- Link between shoulder and elbow of a 210 kg robot; 300 a year.
- Datum: shoulder axis; x to the elbow, z up when level, y outward from the robot's mid-plane.
- Shoulder output: face at y 55, pilot 290, twelve M20 on 220. Peak 16.9 kN m. Its case stays with the column: 430 mm flange to y 27, screw heads on 390 to y 43, 340 mm body to y 51.
- Elbow output at x 1,250: face at y 255, pilot 220, fifteen M16 on 180. Its case turns with the forearm: 315 mm flange from y 140 to 169, screw heads on 290 to y 181, 250 mm body to y 251.
- Cylinder eye, 44 wide at y 195, pulls 30 kN at x 60, z 238, on a 45 mm pin held here.
- The cylinder pivots at x −790, z 16 on the column. Its 136 mm accumulators lie 126 above its line, 116 to 402 from the pivot, under a 90 mm strap that reaches 204 above the line. A block 112 wide joins them to the barrel, 405 to 465 from the pivot and up to 180 above the line. Its valves, 436 from the pivot and up to 144 above the line, reach out to y 267.
- The link swings up 146°. Column stop pins, 50 mm: radius 245, at −28° and 146°, y −5 to 55, 150 kN.
- Forearm swings 119° up, 155° down; its 50 mm stop pins: radius 205, at 24° and −32°, y 112 to 162, 75 kN.
- A 48 mm hose runs inside. Its clamp reaches in through a window at x 480, from a plate outside that stands on 25 mm spacers: four M8 at x 185, 265, 860 and 940, z 0, faces at y 339.
- Mastering: the column's gauge drops into a notch in the shoulder's stop lug, at radius 275, −14°, y 38. The elbow's stop lug, at 158°, holds an M10 gauge that reads on the forearm at radius 160.5, y 136, and points 15° toward the mid-plane.

A hollow link with bosses on every side is a casting, and at 300 a year that means sand with cores. Ductile iron takes the stop blows without cracking and gives the M20 and M16 joints a hard seat.

The shell is 14 mm thick from x 300 to the elbow, and thickens toward the shoulder, to 28 mm above and below at x 140. It is deepest near the shoulder, where bending is greatest, and tapers to the elbow. Its hollow carries the hose.

Both reducers bolt to thick floors, 40 mm at the shoulder and 35 at the elbow, with the screws put in from outside. A recess of 255 mm clears the elbow reducer's body.

The cylinder's lever grows out of the hub, whose barrel runs on into the shell as a collar, so 30 kN don't pull on thin wall. A 60 mm lug, webbed to the hub, meets the column's pins. A second lug near the elbow runs on through the wall to meet the forearm's.

A hollow in the inner edge takes the accumulators when the link leans right back. I expect about 100 MPa at the root under peak torque, to be tested with strain gauges.

The part in CadQuery (millimetres):

```python
"""Upper arm. Origin, x and z are the brief's, but Y points inward here: the brief's y is -Y. A2 is the shoulder's axis, A3 the elbow's."""

import math
import cadquery as cq

X, Y, Z = cq.Vector(1, 0, 0), cq.Vector(0, 1, 0), cq.Vector(0, 0, 1)
LEAD_IN = 0.5


def turn(axis, angle):
    return cq.Location(cq.Vector(0, 0, 0), axis, angle)


def facing(at, out):
    """The place at a point whose z axis is out."""
    return cq.Location(cq.Plane(at, Y if abs(out.x) > 0.999 else X - out * out.x, out))


def spot(place, *point):
    return cq.Vector((place * cq.Location(cq.Vector(*point))).toTuple()[0])


def heading(place, way):
    return spot(place, way) - spot(place, 0, 0, 0)


def polar(radius, angle, z=0):
    return cq.Vector(radius * math.cos(math.radians(angle)), radius * math.sin(math.radians(angle)), z)


def spaced(count):
    return [(k + 0.5) * 360 / count for k in range(count)]


def bolt_circle(place, pcd, angles, z=0):
    return [spot(place, polar(pcd / 2, a, z)) for a in angles]


def row(count, pitch):
    return [(k - (count - 1) / 2) * pitch for k in range(count)]


PITCH = {3: 0.5, 4: 0.7, 5: 0.8, 6: 1, 8: 1.25, 10: 1.5, 12: 1.75, 16: 2, 20: 2.5, 24: 3, 30: 1.5}  # M30 is a fine thread
CLEAR = {3: 3.4, 4: 4.5, 5: 5.5, 6: 6.6, 8: 9, 10: 11, 12: 13.5, 16: 17.5, 20: 22, 24: 25}
A2_OUT = 350
A2_UP = 750
LINK_LENGTH = 1250
RANGE = {"A2": (-146, 0)}
SHOULDER = cq.Location((A2_OUT, 0, A2_UP))
ELBOW = cq.Location((LINK_LENGTH, 0, 0))
REDUCER = {
    "A2": {"front": 60, "carrier": 290, "out_pcd": 220, "out_angles": spaced(12)},
    "A3": {"body": 250, "front": 115, "carrier": 220, "out_pcd": 180, "out_angles": [a + k for a in (30, 150, 270) for k in (-36, -18, 0, 18, 36)]},
}
A2_SEAT = 5
A3_SEAT = -140
A2_AT = facing((0, A2_SEAT, 0), -Y)
A3_AT = facing((0, A3_SEAT, 0), -Y)
GAUGE_THREAD = 10
NOTCH_D = 5
BRIDGE_REACH = 54
LOCK_SCREW = 12
PIVOT, LEVER, BALANCER_Y = (-440, 766), (60, 238), -195
PIVOT_POINT = cq.Vector(PIVOT[0], BALANCER_Y, PIVOT[1])
BARREL_END = 465
VESSEL_D = 136
VESSEL_UP = 126
LEVER_FACE = -288
PIN_D = 45
LEVER_LOCK = -18
STOP_R, STOP_LEVER, A2_LUG_ANGLE, A2_LUG_R, A2_OVERRUN = 245, 32, -14, 30, 6.5
LINK_ROWS = [(-120, -190, -100, -100, 100, 2.6, 0), (0, -275, -102, -158, 158, 2.8, 0), (140, -345, -125, -182, 182, 3, 0), (300, -360, -142, -180, 180, 3, 0),
             (700, -357, -148, -152, 152, 3, 0), (920, -350, -168, -136, 136, 3.2, 0), (1070, -324, -187, -131, 131, 4, 0), (1260, -316, -190, -130, 130, 5, 0)]
LINK_WALL, HUB_R, HEAD_R, HUB_FLOOR, HEAD_FLOOR, HEAD_IN, HEAD_OUT = 14, 168, 139, -95, -290, -185, -321
COLLAR_RIM = [(-200, 158), (-74, 158, 120), (12, 262, 60), (200, 285)]
ROOT_ROWS = [(0, -262, -114, -140, 140, 2.8, 0), (140, -341, -135, -168, 168, 3, 0)]
STRAP_Y = -364
HOLDERS_X = (225, 900)
INNER_CLAMP_X = 480
HOLDER_PITCH = 80
SHORT_SPACER = 25
SPACER_D = 18


def section(x, y0, y1, z0, z1, n, mid, slope):
    """The outline across X at x: y0 to y1 wide at height mid, z0 to z1 high. n: 2 an ellipse, 3 full, 6 nearly square. Both halves lean in from mid by slope, the draft."""
    y, half, edges = (y0 + y1) / 2, (y1 - y0) / 2, []
    for high in (z1 - mid, z0 - mid):
        lean = min(slope * abs(high), 0.6 * half)
        turns = [k * math.pi / 400 for k in range(401)]
        rise = [abs(math.sin(t)) ** (2 / n) if 0 < k < 400 else 0 for k, t in enumerate(turns)]
        fine = [cq.Vector(x, y + (half - lean * r) * math.copysign(abs(math.cos(t)) ** (2 / n), math.cos(t)), mid + high * r) for t, r in zip(turns, rise)]
        run = [0]
        for a, b in zip(fine, fine[1:]):
            run.append(run[-1] + (b - a).Length)
        points = [fine[0]]
        for k in range(1, 12):
            s = run[-1] * k / 12
            i = max(j for j, length in enumerate(run) if length <= s)
            points.append(fine[i] + (fine[i + 1] - fine[i]) * ((s - run[i]) / (run[i + 1] - run[i])))
        points.append(fine[-1])
        ways = [cq.Vector(0, -lean, way * high).normalized() * (run[-1] / 12) for way in (1, -1)]
        edges.append(cq.Edge.makeSpline(points, ways, parameters=list(range(13)), scale=False))
    return cq.Wire.assembleEdges(edges)


def rounded(s, depth, how):
    """Rows that close the end s over depth: a "dome", or a barrel about "z" (which narrows at its tip, for draft)."""
    x, y0, y1, z0, z1, n, mid = s
    y, out = (y0 + y1) / 2, []
    for f in (0.12, 0.2, 0.3, 0.4, 0.5, 0.6, 0.7, 0.8, 0.87, 0.93, 0.97, 0.99, 1):
        fz = {"dome": f, "z": 1 - (1 - f) ** 4 * 1.3}[how]
        out.append((x + depth * (1 - math.sqrt(1 - f * f)), y + (y0 - y) * f, y + (y1 - y) * f, mid + (z0 - mid) * fz, mid + (z1 - mid) * fz, n, mid))
    return out


def even(rows):
    """Rows at even steps, on curves that pass through the given ones and never overshoot them: a loft through uneven sections bulges."""
    steps = [math.hypot(b[0] - a[0], max(abs(v - u) for u, v in zip(a[1:5], b[1:5]))) for a, b in zip(rows, rows[1:])]
    rates = [[(v - u) / h for u, v in zip(a, b)] for a, b, h in zip(rows, rows[1:], steps)]
    slopes = [rates[0], *([2 * p * q / (p + q) if p * q > 0 else 0 for p, q in zip(a, b)] for a, b in zip(rates, rates[1:])), rates[-1]]
    out, count = [], min(max(round(sum(steps) / 15), 20), 40)
    for i in range(count):
        s, k = i * sum(steps) / (count - 1), 0
        while k < len(steps) - 1 and s > steps[k]:
            s, k = s - steps[k], k + 1
        t, h = s / steps[k], steps[k]
        out.append([(1 + 2 * t) * (1 - t) ** 2 * a + t * (1 - t) ** 2 * h * p + t * t * (3 - 2 * t) * b + t * t * (t - 1) * h * q
                    for a, b, p, q in zip(rows[k], rows[k + 1], slopes[k], slopes[k + 1])])
    return out


def laid(rows, wall, start, end):
    rows = [(*r[:6], r[6] if len(r) > 6 else (r[3] + r[4]) / 2) for r in rows]
    if wall:
        slope = lambda k, i: (rows[min(k + 1, len(rows) - 1)][i] - rows[max(k - 1, 0)][i]) / (rows[min(k + 1, len(rows) - 1)][0] - rows[max(k - 1, 0)][0])
        rows = [(r[0], *(r[i] + wall * math.hypot(1, slope(k, i)) * (1 if i % 2 else -1) for i in range(1, 5)), *r[5:]) for k, r in enumerate(rows)]
    for way, how in ((1, start), (-1, end)):
        first, rest = (rows[0], rows[1:]) if way > 0 else (rows[-1], rows[-2::-1])
        first = (first[0] - way * bool(wall), *first[1:])
        rows = ((rounded(first, way * how[0], how[1]) if how else [first]) + rest)[::way]
    return even(rows)


def body(rows, wall=0.0, start=None, end=None, draft=1.5, at=cq.Location()):
    """A smooth solid along X through rows (x, y0, y1, z0, z1, n, mid); mid may be left off.
    start, end: (depth, "dome" or "z") closes that end inside the first or last x, and the next row lies further in than depth; None cuts it square.
    With wall: the room inside, which runs past its open ends. at: where X, Y and Z lie."""
    rows = laid(rows, wall, start, end)
    near = [(rows[max(k - 1, 0)], rows[min(k + 1, len(rows) - 1)]) for k in range(len(rows))]
    steep = [min(math.hypot(1, max(abs(b[1] - a[1]), abs(b[2] - a[2])) / (b[0] - a[0])), 4) for a, b in near]
    return cq.Solid.makeLoft([section(*r, math.tan(math.radians(draft)) * s).moved(at) for r, s in zip(rows, steep)])


def outline(points):
    """A polygon of (x, y) or (x, y, corner radius)."""
    corners = [cq.Vector(p[0], p[1], 0) for p in points]
    runs = []
    for p, before, at, after in zip(points, corners[-1:] + corners[:-1], corners, corners[1:] + corners[:1]):
        if len(p) == 3:
            back, on = (before - at).normalized(), (after - at).normalized()
            half = back.getAngle(on) / 2
            reach = p[2] / math.tan(half)
            runs.append([at + back * reach, at + (back + on).normalized() * (p[2] / math.sin(half) - p[2]), at + on * reach])
        else:
            runs.append([at])
    edges = []
    for run, following in zip(runs, runs[1:] + runs[:1]):
        if len(run) == 3:
            edges.append(cq.Edge.makeThreePointArc(*run))
        edges.append(cq.Edge.makeLine(run[-1], following[0]))
    return cq.Wire.assembleEdges(edges)


def spun(profile, place=cq.Location()):
    """A profile of (radius, z) or (radius, z, fillet), revolved about the z axis of a place."""
    wire = outline(profile).moved(cq.Location(cq.Plane.named("XZ")))
    return cq.Workplane("XZ").add(wire).toPending().revolve(360, (0, 0, 0), (0, 1, 0)).val().moved(place)


def oblong(width, height, radius):
    return outline([(u * width / 2, v * height / 2, radius) for u, v in ((-1, -1), (1, -1), (1, 1), (-1, 1))])


def prism(wire, z0, z1, place=cq.Location()):
    wire = wire.moved(cq.Location((0, 0, z0)))
    return cq.Workplane("XY", origin=(0, 0, z0)).add(wire).toPending().extrude(z1 - z0).val().moved(place)


def tapered(sections, place=cq.Location()):
    """A loft through (z, outline) pairs."""
    return cq.Solid.makeLoft([wire.moved(cq.Location((0, 0, z))) for z, wire in sections], True).moved(place)


def pad(width, length, radius, height, place, draft=2):
    """A drafted boss with round corners; the sizes are those of its top."""
    grow = height * math.tan(math.radians(draft))
    return tapered([(0, oblong(width + 2 * grow, length + 2 * grow, radius + grow)), (height, oblong(width, length, radius))], place)


def rod(d, z0, z1, place=cq.Location()):
    return cq.Solid.makeCylinder(d / 2, z1 - z0, cq.Vector(0, 0, z0)).moved(place)


def holes(points, out, d, depth, kind="drill"):
    """The tools for holes of one kind: drill, notch, tap, tap through, spot."""
    r = d / 2
    profile = [(0, 1), (r, 1), (r, -depth), (0, -depth)]
    if kind == "spot":
        profile = [(0, 0), (r, 0), (r, depth), (0, depth)]
    if kind == "notch":
        profile[3] = (0, -depth - 0.6 * r)
    if kind == "tap":
        core, floor = r - PITCH[d] / 2, -depth - 2 * PITCH[d]
        profile[3:] = [(core, -depth), (core, floor), (0, floor - core * math.tan(math.radians(20)))]
    tool = spun(profile)
    return [tool.moved(facing(p, out)) for p in points]


def seat(at, out, d, height, mouth=0, keep=0):
    """The tool for a round seat, with a lead-in at its mouth; what lies within the diameter keep stays."""
    r, inner = d / 2, keep / 2
    wall = [(r, mouth - LEAD_IN), (r + LEAD_IN, mouth), (inner, mouth)] if mouth else [(r, height), (inner, height)]
    return [spun([(inner, 0), (r, 0), *wall], facing(at, out))]


def lock_thread(place, z, d, reach):
    """For the screw that locks a pin of diameter d in its boss."""
    return holes([spot(place, 0, reach, z)], heading(place, Y), LOCK_SCREW, reach - d / 2 + 2, "tap through")


def carrier_holes(axis, place, beyond=0):
    r = REDUCER[axis]
    return bolt_circle(place, r["out_pcd"], r["out_angles"], r["front"] + beyond)


def notch(at, out):
    """The cone into which a gauge cartridge's pin drops."""
    return holes([at], out, NOTCH_D, 1, "notch")


A2_BRIDGE = SHOULDER * turn(Y, -A2_LUG_ANGLE) * cq.Location(cq.Plane((0, 16, 272), -Y, Z))
LEVER_AT = facing((LEVER[0], LEVER_FACE, LEVER[1]), -Y) * turn(Z, 90)
LUG_ANGLE = 158
ELBOW_LUG = X * LINK_LENGTH + polar(205, LUG_ANGLE)
A2_LUG = turn(Y, -A2_LUG_ANGLE)
A2_NOTCH = A2_LUG * facing((STOP_R + A2_LUG_R, spot(A2_BRIDGE, BRIDGE_REACH, 0, 0).y, 0), X)
A3_GAUGE = turn(Y, -LUG_ANGLE) * facing((160.5, -136, 0), polar(1, -15))  # about the elbow: through the lug, onto the forearm's boss
HUB_FACE, HEAD_FACE = A2_SEAT - REDUCER["A2"]["front"], A3_SEAT - REDUCER["A3"]["front"]
STRAP_SCREWS = [cq.Vector(x + s, STRAP_Y + SHORT_SPACER, 0) for x in HOLDERS_X for s in row(2, HOLDER_PITCH)]
LINK_CUTS = {
    "hub face": seat((0, HUB_FACE + 2, 0), Y, 2 * HUB_R + 12, 12),
    "A2 carrier seat": seat((0, HUB_FACE, 0), Y, REDUCER["A2"]["carrier"], 2, 2),
    "head recess": seat((LINK_LENGTH, HEAD_FACE + 3, 0), Y, REDUCER["A3"]["body"] + 5, 75),
    "A3 carrier seat": seat((LINK_LENGTH, HEAD_FACE, 0), Y, REDUCER["A3"]["carrier"], 6, 3),
    "A2 notch": notch(spot(A2_NOTCH, 0, 0, 0), heading(A2_NOTCH, Z)),
    "gauge thread": holes([spot(ELBOW * A3_GAUGE, 0, 0, 68)], heading(A3_GAUGE, Z), GAUGE_THREAD, 44, "tap through"),
    "hub floor": seat((0, HUB_FLOOR, 0), -Y, 258, 6),
    "A2 carrier holes": holes(carrier_holes("A2", A2_AT, HUB_FACE - HUB_FLOOR), -Y, CLEAR[20], HUB_FACE - HUB_FLOOR),
    "head floor": seat((LINK_LENGTH, HEAD_FLOOR, 0), -Y, 224, 5, keep=130),
    "A3 carrier holes": holes(carrier_holes("A3", ELBOW * A3_AT, HEAD_FACE - HEAD_FLOOR), -Y, CLEAR[16], HEAD_FACE - HEAD_FLOOR),
    "lever face": seat(spot(LEVER_AT, 0, 0, 0), -Y, 64, 12),
    "lever bore": seat(spot(LEVER_AT, 0, 0, -72), -Y, PIN_D, 72, 72),
    "lock thread": lock_thread(LEVER_AT, LEVER_LOCK, PIN_D, 54),
    "spacer faces": holes(STRAP_SCREWS, -Y, SPACER_D + 2, 24, "spot"),
    "spacer threads": holes(STRAP_SCREWS, -Y, 8, 16, "tap")}


def across(x, z=0):
    """A place on the upper arm whose z axis points outward."""
    return facing((x, 0, z), -Y) * turn(Z, 180)


def lever_point(a2):
    return spot(SHOULDER * turn(Y, a2), LEVER[0], BALANCER_Y, LEVER[1])


def balancer_place(a2):
    """The counterbalance lies along x from its pivot, with z across the robot."""
    return cq.Location(cq.Plane(PIVOT_POINT, lever_point(a2) - PIVOT_POINT, -Y))


def balancer_relief(wall=0):
    """The hollow in the arm's inner edge that takes the accumulators when it leans back onto its stop"""
    back, floor = RANGE["A2"][0] - A2_OVERRUN, VESSEL_UP + VESSEL_D / 2 + 14 + wall
    edge = lambda lift: outline([(floor - lift, -140), (floor - lift, 70 + wall, 45 + wall), (-90, 90 + wall), (-90, -140)])
    sections = [(40, edge(0)), (BARREL_END + wall / 2, edge(0)), (BARREL_END + 30 + wall, edge(26)), (BARREL_END + 72 + wall, edge(150))]
    to_arm = turn(Y, -back) * cq.Location((-A2_OUT, 0, -A2_UP))
    return tapered(sections, to_arm * balancer_place(back) * facing((0, 0, 0), X))


def elbow_lug():
    """It meets A3's stop pins. Its foot spreads, and runs on through the shell's wall"""
    return spun([(0, 134), (19, 135, 4), (21, 163, 20), (38, 196, 10), (38, 222, 6), (0, 222)], across(ELBOW_LUG.x, ELBOW_LUG.y))


def link_form():
    side = lambda draft: outline([(-200, 0), *[(x, y - draft, *corner) for x, y, *corner in COLLAR_RIM], (200, 0)])
    hub = (
        cq.Workplane(obj=spun([(0, 43), (HUB_R, 49), (HUB_R, 200, 300), (HUB_R - 12, 300), (0, 300)], across(0)))
        .intersect(tapered([(z, side(abs(z) / 30)) for z in row(3, 180)], turn(X, 180)))
    )
    lever = [(90, -95, 60, 215, 298, 4), (180, -70, 54, 221, 294, 4), (230, -54, 52, 223, 293, 4), (LEVER[1] + 52, -52, 52, 224, 292, 4)]
    return (
        cq.Workplane(obj=body(LINK_ROWS, start=(60, "dome")))
        .union(hub)
        .union(spun([(0, -HEAD_IN - 5), (HEAD_R, -HEAD_IN, 4), (HEAD_R, -HEAD_OUT, 7), (0, -HEAD_OUT + 5)], across(LINK_LENGTH) * turn(Z, 180)))
        .union(body(lever, end=(52, "z"), draft=0, at=cq.Location(cq.Plane((LEVER[0], 0, 0), Z, -Y))))
        .union(spun([(0, STOP_LEVER - 4), (A2_LUG_R, STOP_LEVER - 3, 3), (A2_LUG_R, 64, 40), (56, 168), (0, 168)], A2_LUG * across(STOP_R)))
        .union(tapered([(y, oblong(96, width, 8)) for y, width in ((66, 54), (160, 84))], A2_LUG * across(STOP_R - 48)))  # a web ties the stop lug to the hub
        .union(elbow_lug())
        .union(pad(60, 30, 12, 75, cq.Location((428, -304, 110)), 12))
        .cut(balancer_relief())
    )


def link_core():
    pocket = outline([(-290, -52, 22), (-190, -98, 120), (-30, -123), (-30, 123), (-190, 98, 120), (-290, 52, 22)])
    head_at = facing((LINK_LENGTH, 0, 0), -Y)
    head = cq.Workplane(obj=rod(2 * 126.8, -HEAD_FLOOR + 3, 400, head_at)).union(prism(pocket, -HEAD_FLOOR + 3, 400, head_at))
    lugs = [balancer_relief(LINK_WALL), elbow_lug(), *[rod(34, -26, 30, facing(p, -Y)) for p in STRAP_SCREWS]]
    return (
        cq.Workplane(obj=body(ROOT_ROWS + LINK_ROWS[3:-1] + [(1085, *LINK_ROWS[-2][1:])], LINK_WALL))
        .cut(cq.Workplane().newObject(lugs))
        .union(spun([(0, 76), (70, 76, 12), (88, -HUB_FLOOR + 4), (140, -HUB_FLOOR + 4, 8), (146, 400), (0, 400)], across(0)))
        .union(head)
        .union(prism(oblong(70, 104, 16), 320, 400, facing((INNER_CLAMP_X, 0, 0), -Y)))
    )


tools = [tool for cut in LINK_CUTS.values() for tool in cut]

result = (
    link_form()
    .cut(link_core())
    .cut(rod(REDUCER["A3"]["body"] - 4, 130, -HEAD_FACE - 5, facing((LINK_LENGTH, 0, 0), -Y)))
    .cut(cq.Workplane().newObject(tools))
)
```
